A pipe crawler stands on six adjustable legs. Each is a round bar that slides and twists in a holder on the edge of a wheel plate, and is locked by hand for the pipe's size. Design the holder.

- Plate: steel, 5 mm thick, with a straight edge 30 mm long; the bar runs along this edge, 11 mm from it and level with mid-thickness.
- Bar: 12 mm, 140 mm long, plated, with ring marks every 8.5 mm. The operator reads them at either end of the holder, so its length must be a whole number of marks.
- The wheel's axle is 170.5 mm from the bar's tail. At full reach the tail is flush with the holder.
- Loads at the wheel: 200 N square to the plate, 300 N along the bar.
- Spanner access from the plate's rear side only.
- Grit and damp; 1,800 a year.

Four marks make 34 mm, just longer than the plate's edge, and that is the holder's length. It is turned from thick S355 tube, 22 mm across, so it touches the edge when the bar is 11 mm away. S355 welds well to the plate.

The bore is 12.2 mm: the bar slides and twists freely with 0.2 mm of play. It is reamed after welding, which would otherwise pull it out of round. Plate and holders are then zinc-plated together, so that damp does not rust the bar fast in its bore. Chamfers at both ends lead the bar in from either side.

Two M6 holes, 10 and 24 mm from one end, lie a quarter turn from the weld, where a spanner reaches from the rear. The wall of 4.9 mm gives nearly five turns of thread.

At full reach, 200 N acts 170.5 mm from the bar's tail. At worst, when it pushes rearward, the bolt 24 mm from the tail holds it with 200 × 170.5 / 24 = 1.4 kN. Along the bar, 300 N needs 500 N from each bolt at a friction of 0.15. Both are light work for an M6.

The part in CadQuery (millimetres):

```python
"""Socket."""

import cadquery as cq

LEG_BOLT_D = 6
MARK_PITCH = 8.5
SOCKET_D = 22
SOCKET_L = 4 * MARK_PITCH
LEG_D = 12
LEG_PLAY = 0.2
LEG_BOLT_AT = (10, 24)  # along the socket

socket = (
    cq.Workplane("XY")
    .circle(SOCKET_D / 2)
    .extrude(SOCKET_L)
    .faces("<Z or >Z")
    .edges()
    .chamfer(0.5)
    .faces(">Z")
    .workplane()
    .hole(LEG_D + LEG_PLAY)
    .faces("<Z or >Z")
    .edges(cq.selectors.RadiusNthSelector(0))
    .chamfer(0.6)
)

bolt_holes = (
    cq.Workplane("XZ")
    .pushPoints([(0, z) for z in LEG_BOLT_AT])
    .circle(LEG_BOLT_D / 2)
    .extrude(SOCKET_D)
)

result = socket.cut(bolt_holes)
```
